Design the fixed half of a catch that holds a drone's right front arm open or folded. The arm swings 112°, clockwise from above. Datum: where the hinge axis meets the frame's level seat; the axis leans 4° outboard and 6° forward toward its top.

The seat has a 10.4 mm hole, its centre 0.25 mm inboard and 0.4 mm aft of the datum, and 1.6 mm pilot holes 7.2 mm ahead of the datum and behind it. A 3 mm pin, with a head 4.6 mm across and 1 mm high, hangs down the axis from this part and carries the arm.

From 2.35 mm below the seat the arm's sleeve surrounds the axis with a 7.6 mm bore, free down to 4.3 mm. In it a steel follower is pressed upward with 78 N, rising by 43 N/mm. Its two opposite teeth have flanks of 0.065 mm per degree, and their tips stand 2.7 mm below the seat at either stop. With the arm open they stand 8° past the athwart line, in the folding direction.

Hold both ends with at least 0.25 N m, and return an arm knocked 25° off. 50,000 a year.

Teeth that slide under 78 N need a hard face, and the notches are helical. The pivot is therefore investment-cast in 42CrMo4 and hardened; the screw holes are drilled, and the pin's hole is finished to size.

One pair of notches lies athwart, and a second pair 128° on. At either stop the teeth then stand 8° short of a notch's floor, and the ramp keeps pulling. 78 N × 3.72 mm per radian gives 0.29 N m. Beyond 19.5° from a notch's middle the ramp eases to 0.03 mm per degree. This stretches the remaining lift so that an arm returns from up to 28°, while the spring is pressed only 1 mm further.

The cam is 7.4 mm across, to run inside the sleeve, and ends 3.7 mm below the seat. A 9 mm hub joins it to a flange 1.6 mm thick, which is level while the cam stands square to the leaning axis. The flange is a lozenge with two 2.3 mm screw holes. A recess on top takes the pin's head.

The part in build123d (millimetres):

```python
"""Front right pivot. From the datum, z runs down the hinge axis, x outboard and y aft. It is drawn as the left one, with y forward, and mirrored at the end."""

import math
from functools import cache
from build123d import *

REAR_CANT = Vector(0.055, -0.055, 1)
FRONT_ROOT, FRONT_LEAN, FRONT_FOLD = Vector(33.5, -72.5, 67.5), Vector(0.07, -0.11, 1), 112  # lean and range
REAR_FLANGE = Vector(28.2, 36, 47)
REAR_SWEEP = 22.5
DRAFT = 0.6
CLEAR_2 = 2.3
FLANGE = 1.6
FLANGE_SCREW = 7.2
HUB_TOP = 2
CAM_TIP = 2.7
CAM_TOP = 3.7
CAM_CREST, CAM_KNEE, CAM_STEEP, CAM_EASY = 7, 19.5, 0.065, 0.03  # degrees from a notch's middle to the ends of its steep ramp; rise a degree of that ramp, and of the easy one beyond
FRONT_PRELOAD, REAR_PRELOAD = 8, 4  # at a stop a tooth stands so many degrees short of its notch's floor
SLEEVE_D = 9
SLEEVE_BORE = 7.6
PIN_D = 3
PIN_SEAT = 0.3
CORED_HOLE = 2.5
DOG, DOG_R, DOG_Z = 36, 7.2, (3.5, 6.8)  # the rear stop: half its angle, its reach and its ends
WIRE_GAP = 5.4
LUG_ROUND = 2
ROOT_DEPTH = 14.5
SIDES = (1, -1)


def tan(degrees):
    return math.tan(math.radians(degrees))


def polar(radius, degrees):
    return radius * math.cos(math.radians(degrees)), radius * math.sin(math.radians(degrees))


def box(x0, x1, y0, y1, r=0):
    return [(x0, y0, r), (x1, y0, r), (x1, y1, r), (x0, y1, r)]


def outline(corners, plane=Plane.XY, inset=0.0):
    """A closed line through corners (x, y, radius), set in by inset."""
    points = [Vector(c[0], c[1]) for c in corners]
    hand = math.copysign(1, sum(a.cross(b).Z for a, b in zip(points, points[1:] + points[:1])))
    marks = []
    for k, (p, corner) in enumerate(zip(points, corners)):
        a, b = (p - points[k - 1]).normalized(), (points[(k + 1) % len(points)] - p).normalized()
        bend, left = math.atan2(a.cross(b).Z, a.dot(b)), Vector(-a.Y - b.Y, a.X + b.X).normalized()
        p, way = p + left * (hand * inset / math.cos(bend / 2)), math.copysign(1, bend)
        if len(corner) > 2 and corner[2]:
            r = max(corner[2] - inset * hand * way, 0.25)
            reach = r * math.tan(abs(bend) / 2)
            marks.append((p - a * reach, p + left * (way * r * (1 / math.cos(bend / 2) - 1)), p + b * reach))
        else:
            marks.append((p,))
    marks, edges = [[plane.from_local_coords(p) for p in m] for m in marks], []
    for here, there in zip(marks, marks[1:] + marks[:1]):
        edges += [Edge.make_three_point_arc(*here)] if len(here) > 1 else []
        edges.append(Edge.make_line(here[-1], there[0]))
    return Wire(edges)


def ruled(*sections):
    return Solid.make_loft(list(sections), ruled=True)


def prism(corners, z0, z1, draft=DRAFT, plane=Plane.XY, inset=0.0):
    """An outline carried from z0 to z1 along the plane's normal, narrowing by the draft."""
    return ruled(outline(corners, plane.offset(z0), inset), outline(corners, plane.offset(z1), inset + abs(z1 - z0) * tan(draft)))


def post(d, z0, z1, draft=0.0, x=0, y=0, plane=Plane.XY):
    """A round boss or hole, d across at z0, narrowing toward z1 by the draft."""
    start = Plane(plane.from_local_coords((x, y, z0)), x_dir=plane.x_dir, z_dir=plane.z_dir * (z1 - z0))
    high = abs(z1 - z0)
    return Solid.make_cone(d / 2, d / 2 - high * tan(draft), high, start) if draft else Solid.make_cylinder(d / 2, high, start)


def slab(x0, x1, y0, y1, z0, z1, plane=Plane.XY):
    return plane.location * Solid.make_box(x1 - x0, y1 - y0, z1 - z0, Plane((x0, y0, z0)))


def aimed(origin, z_dir, toward):
    z = Vector(z_dir).normalized()
    return Plane(origin, x_dir=Vector(toward) - z * Vector(toward).dot(z), z_dir=z)


def seen_from(base, plane):
    """A plane in the coordinates of another."""
    return Plane(base.location.inverse() * plane.location)


def cut(*solids):
    add(list(solids), mode=Mode.SUBTRACT)


REAR_AXIS = Vector(*polar(1, -REAR_SWEEP), -Vector(*polar(1, -REAR_SWEEP)).dot(REAR_CANT)).normalized()
FRONT_FLANGE = FRONT_ROOT + FRONT_LEAN.normalized() * ROOT_DEPTH
FRONT_HINGE, REAR_HINGE = aimed(FRONT_FLANGE, -FRONT_LEAN, (1, 0, 0)), aimed(REAR_FLANGE, REAR_AXIS, (-1, 0, 0))
FRONT_PAD, REAR_PAD = Plane(FRONT_FLANGE, x_dir=(0, 1, 0), z_dir=(0, 0, -1)), aimed(REAR_FLANGE, (1, 0, 0), REAR_HINGE.y_dir)  # the flanges, x through their screws


def cam_tooth(angle, tip, high, knees=(None, None)):
    """A tooth that points up the hinge axis, toward -z, or its notch, of helical ramps that bear over their whole width. From a knee on, a notch's flank is easy:
    it leads an arm back that a knock has folded by up to 28 degrees at the front, or 23 at the rear."""
    def flank(knee):
        marks = [(CAM_CREST, CAM_CREST * CAM_EASY)]
        if knee:
            marks.append((knee, marks[0][1] + (knee - CAM_CREST) * CAM_STEEP))
        a, z = marks[-1]
        run = (high - z) / (CAM_EASY if knee else CAM_STEEP)
        return marks + [(a + run * k / 3, z + (high - z) * k / 3) for k in (1, 2, 3)]
    stations = [*((-a, z) for a, z in flank(knees[0])[::-1]), (0, 0), *flank(knees[1])]
    return ruled(*(outline(box(1.2, 4.2, tip + rise, tip + high + 0.2), Plane.XZ.rotated((0, 0, angle + a))) for a, rise in stations))


def preload(front):
    return FRONT_PRELOAD if front else REAR_PRELOAD


def cam_notches(front):
    """A rear arm folds by half a turn, into the other notch of the same pair; a second pair holds a front arm shut."""
    floor = CAM_TIP - preload(front) * CAM_STEEP
    notches = [(0, (CAM_KNEE, None)), (-FRONT_FOLD - 2 * FRONT_PRELOAD, (None, CAM_KNEE))] if front else [(0, (CAM_KNEE, CAM_KNEE))]
    return [cam_tooth(a + half_turn, floor, CAM_TOP + 0.1 - floor, knees) for a, knees in notches for half_turn in (0, 180)]


def flange_plane(front):
    return seen_from(FRONT_HINGE, FRONT_PAD) if front else seen_from(REAR_HINGE, REAR_PAD)


def stop_lug(s):
    """One of the two lugs between which a rear sleeve's dog swings; the wires pass behind both."""
    face, inner, half = 90 - REAR_PRELOAD + DOG + 0.2, SLEEVE_D / 2 + 0.15, WIRE_GAP / 2
    corners = [polar(inner, face), polar(DOG_R, face), polar(DOG_R, face + 18), (-math.sqrt(DOG_R ** 2 - half ** 2), half, 0.5), (-math.sqrt(inner ** 2 - half ** 2), half, 0.3)]
    return [(x, s * y, *r) for x, y, *r in corners]


@cache
def pivot_blank(front):
    """Flange, hub and fixed cam of a hinge. The flange lies askew, square to the frame."""
    pad, cam = flange_plane(front), SLEEVE_BORE - 0.2
    flat = lambda x, y: tuple(pad.from_local_coords((x, y, -FLANGE / 2)))[:2]
    long, side = FLANGE_SCREW + 2.1, 4.7 if front else 5
    plate = slab(-15, 15, -15, 15, -FLANGE, 0, pad)
    with BuildPart() as part:
        lozenge = [(-long, -2.2, 1.9), (-4.3, -side, 1), (4.3, -side, 1), (long, -2.2, 1.9), (long, 2.2, 1.9), (4.3, side, 1), (-4.3, side, 1), (-long, 2.2, 1.9)]
        add(prism([(*flat(x, y), r) for x, y, r in lozenge], -8, 8, 0) & plate)
        above = slab(-15, 15, -15, 15, -FLANGE, 15, pad)
        add([post(SLEEVE_D, HUB_TOP, -5) & above, post(cam, HUB_TOP, CAM_TOP)])
        for s in () if front else SIDES:
            lug = stop_lug(s)
            back = prism([(s * (WIRE_GAP / 2 - 0.01), -9), (s * 9, -9), (s * 9, DOG_Z[1]), (s * (WIRE_GAP / 2 - 0.01), DOG_Z[1], LUG_ROUND)], -9, 0, 0, Plane.YZ)
            add([prism(lug, DOG_Z[1] + 1, -8, 0) & back & above, prism([(-1.5, s * WIRE_GAP / 2), *lug[:4]], HUB_TOP, -8, 0) & above])
        for notch in cam_notches(front):
            cut(notch)
        cut(post(CORED_HOLE, -5, 8), post(4.9, PIN_SEAT, -5, -1))
        cut(*(post(4.1, 0, 12, -0.5, s * FLANGE_SCREW, 0, pad) for s in SIDES if not front))  # ways for the screws' heads past the lugs
    return part.part


def pivot(front):
    with BuildPart() as part:
        add(pivot_blank(front))
        cut(post(PIN_D, -5, 8), *(post(CLEAR_2, 0.5, -FLANGE - 0.5, 0, s * FLANGE_SCREW, 0, flange_plane(front)) for s in SIDES))
    return part.part


@cache
def make_front_pivot_left():
    return pivot(True)


piece = make_front_pivot_left()

with BuildPart() as part:
    add(piece.mirror(Plane.XZ))

result = part.part
```
